The base of a robot's arm is a hollow plinth full of electronics. This part closes it from below and ties it to the robot's flat deck, from which it must come off by hand. Datum: the arm's yaw axis, x forward, y left.

- Deck: M5 threads for thumb screws with 20 mm knobs at (-90, ±73) and (81, ±73).
- Plinth: x -97 to 81, y ±55, with a lug back to x = -106 that narrows from ±50 to ±39. M4 threads at (-101.5, ±34) and (66, ±45.5), M3 at (22, ±50). It stands on the lug and on a foot at each front M4 thread, and a 1 mm gasket seals the rest of its rim.
- Deck rails end at x = -102, with inner edges at y ±47.4.
- Inside: a motor driver with M3 threads at (-77, -22) and (-49, -22), and a circuit board on four posts at x 39 and 71, y ±26.
- The arm's overhang makes 60 N m, straight ahead or diagonally. IP65.
- Quantity: 40 a year.

With screws 171 x 146 mm apart, 60 N m pulls up to 270 N at one rear thumb screw, when the arm points diagonally. The plinth's nearest M4 screw, in its lug, is 39 mm further in, so the sheet bends with 10.5 N m. On a strip 40 mm wide, 4 mm of 5052 sees 99 MPa, half of yield.

The plate must lie flat on the deck, so every screw into the plinth and the driver is countersunk from below. An M4 countersink is 2.2 mm deep and leaves 1.8 mm under the head. The board's posts are clinched into 4.2 mm holes. The driver's two screw holes and the posts' open bores lead into the plinth, and the plate lies on the deck without a seal, so left open they would miss IP65. The driver's screw heads are therefore set in sealant, and once the board is screwed on, the four bores are filled with it from below, flush with the plate. No other hole opens inside the gasket.

It is 170 mm wide, 30 mm more than the plinth on each side, so the knobs stand clear with 8 mm for fingers. At the back a lug follows the plinth's and narrows to pass between the rails. It runs 2 mm past the plinth's, to x = -108. An edge flush with the plinth's would be 4.5 mm from the middle of the M4 holes, and their countersinks have a radius of 4.48 mm, so only 0.02 mm would be left and the drill would break out. The longer lug leaves 2 mm. The outline and holes are cut by laser, and the countersinks drilled.

The part in build123d (millimetres):

```python
"""Arm plate. x = 0 lies 105 mm behind the yaw axis, and z = 0 is the underside."""

import math
from build123d import *

PITCH = {2: 0.4, 2.5: 0.45, 3: 0.5, 4: 0.7, 5: 0.8, 6: 1, 8: 1.25, 10: 1.5, 12: 1}
CLEAR = {2: 2.4, 2.5: 2.9, 3: 3.4, 4: 4.5, 5: 5.5, 6: 6.6}
CAP_HEAD = {2: 3.8, 2.5: 4.5, 3: 5.5, 4: 7, 5: 8.5}
SUNK_HEAD = 2.24  # ISO 10642: head diameter over thread diameter
JOINT_DRIVER_SIZE = (40, 30, 10)
JOINT_BOARD = (60, 40)
BOARD_INSET = 4
ARM_PLATE, ARM_PLATE_T = (4, 197, 85), 4
ARM_KNOBS = [(x, y) for x in (15, 186) for y in (-73, 73)]
PLINTH = (8, 186, 55)
PLINTH_LUG = (9, 10)
LUG_EDGE = 2  # the plate runs so far past the plinth's lug, which leaves metal behind the countersinks
PLINTH_FEET, PLINTH_SCREWS = [(x, s * y) for x, y in ((3.5, 34), (171, 45.5)) for s in (1, -1)], [(127, s * 50) for s in (1, -1)]
PLINTH_BOARD = (160, 0)
PLINTH_DRIVER = (42, -22)
DOWN = (0, 0, -1)
CUT = Mode.SUBTRACT
HOLES = []  # the hole table of the piece last built; the machine programs read it


def corners(x, y, about=(0, 0)):
    return [(about[0] + s * x, about[1] + t * y) for s in (1, -1) for t in (1, -1)]


def mirrored(points):
    """Half an outline, and its image across the first axis."""
    return points + [(p[0], -p[1], *p[2:]) for p in reversed(points) if p[1]]


def at_z(z, points):
    return [(x, y, z) for x, y in points]


def outline(points):
    """A polygon; a third number in a corner is its radius."""
    area = sum(a[0] * b[1] - b[0] * a[1] for a, b in zip(points, points[1:] + points[:1]))
    with BuildSketch() as sketch:
        Polygon(*[p[:2] for p in (points if area > 0 else points[::-1])], align=None)
        for x, y, radius in (p for p in points if len(p) == 3):
            fillet(sketch.vertices().sort_by_distance((x, y, 0))[0], radius)
    return sketch.sketch


def rect(x0, x1, y0, y1, radius=0):
    with BuildSketch() as sketch:
        with Locations(((x0 + x1) / 2, (y0 + y1) / 2)):
            RectangleRounded(abs(x1 - x0), abs(y1 - y0), radius) if radius else Rectangle(abs(x1 - x0), abs(y1 - y0))
    return sketch.sketch


def pad(sketch, start, end, plane=Plane.XY, mode=Mode.ADD):
    """Extrudes a sketch between two levels of a plane."""
    extrude(plane.offset(min(start, end)) * sketch, amount=abs(end - start), dir=plane.z_dir, mode=mode)


def broken(profile):
    """A turned profile (r, z); a third number in a corner is its chamfer."""
    points = []
    for k, (r, z, *size) in enumerate(profile):
        for other in (profile[k - 1], profile[(k + 1) % len(profile)]) if size else ():
            share = size[0] / math.dist((r, z), other[:2])
            points.append((r + share * (other[0] - r), z + share * (other[1] - z)))
        points += [] if size else [(r, z)]
    return points


def turned(profile, plane=Plane.XY, mode=Mode.ADD):
    """Revolves a profile (r, z) about a plane's normal."""
    section = Plane(plane.origin, x_dir=plane.x_dir, z_dir=-plane.y_dir) * outline(broken(profile))
    revolve(section, axis=Axis(plane.origin, plane.z_dir), mode=mode)


def hole_pattern(kind, points, up, d, depth, blind=False, sink=0, seat=None):
    """Holes that open toward up. sink: a countersink's diameter; seat: a counterbore's diameter and depth."""
    core = d - PITCH[d] if kind == "tap" else round(d - 0.19, 1) if kind == "ream" else d
    drilled = depth + (3 * PITCH[d] if kind == "tap" and blind else 0)
    wall = [(d / 2, 0)]
    if sink:
        wall = [(sink / 2, 0), (d / 2, (d - sink) / 2)]
    if seat:
        wall = [(seat[0] / 2, 0), (seat[0] / 2, -seat[1]), (d / 2, -seat[1])]
    wall.append((d / 2, -depth))
    if drilled > depth:
        wall += [(core / 2, -depth), (core / 2, -drilled)]
    tip = core / 2 * math.tan(math.radians(31)) if blind and kind != "bore" else 0
    with BuildPart(mode=Mode.PRIVATE) as tool:
        turned([(0, 0), *wall, (0, -drilled - tip)])
    add([tool.part.moved(Location(Plane(p, z_dir=up))) for p in points], mode=CUT)
    HOLES.extend({"kind": kind, "at": tuple(p), "up": tuple(up), "d": d, "core": core, "depth": depth, "drilled": drilled, "blind": blind, "sink": sink, "seat": seat} for p in points)


def holes(points, up, d, depth, blind=False):
    hole_pattern("drill", points, up, d, depth, blind)


def screw_holes(points, up, m, depth, sunk=False, seat=0):
    """Clearance holes: plain, countersunk, or counterbored seat deep."""
    hole_pattern("drill", points, up, CLEAR[m], depth, sink=SUNK_HEAD * m * sunk, seat=(math.ceil(2 * CAP_HEAD[m] + 1) / 2, seat) if seat else None)


def board_holes(size, about=(0, 0), turn=False):
    x, y = size[::-1] if turn else size
    return corners(x / 2 - BOARD_INSET, y / 2 - BOARD_INSET, about)


def feet(size, about=(0, 0)):
    """The two fixing holes under a potted module."""
    x, y = (size[0] / 2 - 6, 0) if size[0] > size[1] else (0, size[1] / 2 - 6)
    return [(about[0] + s * x, about[1] + s * y) for s in (1, -1)]


def plinth_lug():
    """Behind the plinth, between the deck's rails."""
    rear, _, half = PLINTH
    return outline(mirrored([(rear, half - 5), (rear - PLINTH_LUG[0] - LUG_EDGE, half - 16)]))


rear, front, half = ARM_PLATE
with BuildPart() as part:
    pad(rect(rear, front, -half, half, 8) + plinth_lug(), 0, ARM_PLATE_T)
    screw_holes(at_z(0, ARM_KNOBS), DOWN, 5, ARM_PLATE_T)
    screw_holes(at_z(0, PLINTH_FEET), DOWN, 4, ARM_PLATE_T, sunk=True)
    screw_holes(at_z(0, PLINTH_SCREWS + feet(JOINT_DRIVER_SIZE, PLINTH_DRIVER)), DOWN, 3, ARM_PLATE_T, sunk=True)
    holes(at_z(0, board_holes(JOINT_BOARD, PLINTH_BOARD, turn=True)), DOWN, 4.2, ARM_PLATE_T)  # clinch standoffs, their bores filled with sealant from below

result = part.part
```
